The front of a mower deck is a curved steel band with a rubber skirt hanging on it. This part holds the skirt against the band.

- Skirt: 5 mm rubber, outer face on a 617 mm radius, spanning 78°.
- Thirteen M6 bolts, one every 6° and centred on the span, 16 mm below the skirt's top edge.
- Slits in the skirt begin 38 mm below that edge, and the rubber there must stay free to bend.
- Tall grass drags at the skirt all day. It must not tear at the bolts or gape between them.
- A worn skirt is changed with hand tools, and this part is used again.
- Wet grass, grit and stones; 300 a year.

Bolt heads alone would pull through the rubber, so a continuous steel strip spreads their clamping. The bolts are 65 mm apart, and 3 mm S235 keeps the pressure up between them.

It is 32 mm high with the bolts on its middle line, so both edges press alike. Its lower edge stays 6 mm above the slits. It covers the skirt's full 78°, about 842 mm, so the end corners are held too.

Could the bolts bend a flat strip to the curve? Pulling 3 mm steel to this radius means 206,000 × 3 / (2 × 618) = 500 MPa, twice its yield, and the bolts would have to do that work at every skirt change. So the strip is laser cut with its holes, then rolled to 617 mm inside. The 7 mm holes allow for the rolling tolerance. Powder coating protects it.

The part in build123d (millimetres):

```python
"""Skirt strip."""

from build123d import *

DECK_Z = 235
DECK_T = 3
BOW_R = 612
SKIRT_T = 5
SKIRT_ANGLE = 78
STRIP_H, SKIRT_BOLT_Z, SKIRT_HOLE = 32, 216, 7
SKIRT_BOLTS = range(-36, 37, 6)  # degrees along the bow


def outline(corners, plane=Plane.XY):
    """A polygon; a corner's third number is its radius."""
    points = [c[:2] for c in corners]
    area = sum(a[0] * b[1] - a[1] * b[0] for a, b in zip(points, points[1:] + points[:1]))
    with BuildSketch(plane) as sketch:
        Polygon(*(points if area > 0 else points[::-1]), align=None)
        for corner in corners:
            if len(corner) > 2 and corner[2]:
                fillet(sketch.vertices().sort_by_distance((*corner[:2], 0))[0], corner[2])
    return sketch.sketch


def bow(inner, t, height, angle, middle=-90):
    """A rolled band about z, hanging from z = 0."""
    with BuildPart() as part:
        revolve(outline([(inner, -height), (inner + t, -height), (inner + t, 0), (inner, 0)], Plane.XZ.rotated((0, 0, middle - angle / 2))), Axis.Z, angle)
    return part.part


SKIRT_BOLT_DROP = DECK_Z - DECK_T - SKIRT_BOLT_Z
inner = BOW_R + SKIRT_T
t = DECK_T
height = STRIP_H
angle = SKIRT_ANGLE

with BuildPart() as part:
    add(bow(inner, t, height, angle))
    with Locations(*[Rot(0, 0, a) * Pos(0, -inner, -SKIRT_BOLT_DROP) * Rot(90, 0, 0) for a in SKIRT_BOLTS]):
        Cylinder(SKIRT_HOLE / 2, 4 * t, mode=Mode.SUBTRACT)

result = part.part
```
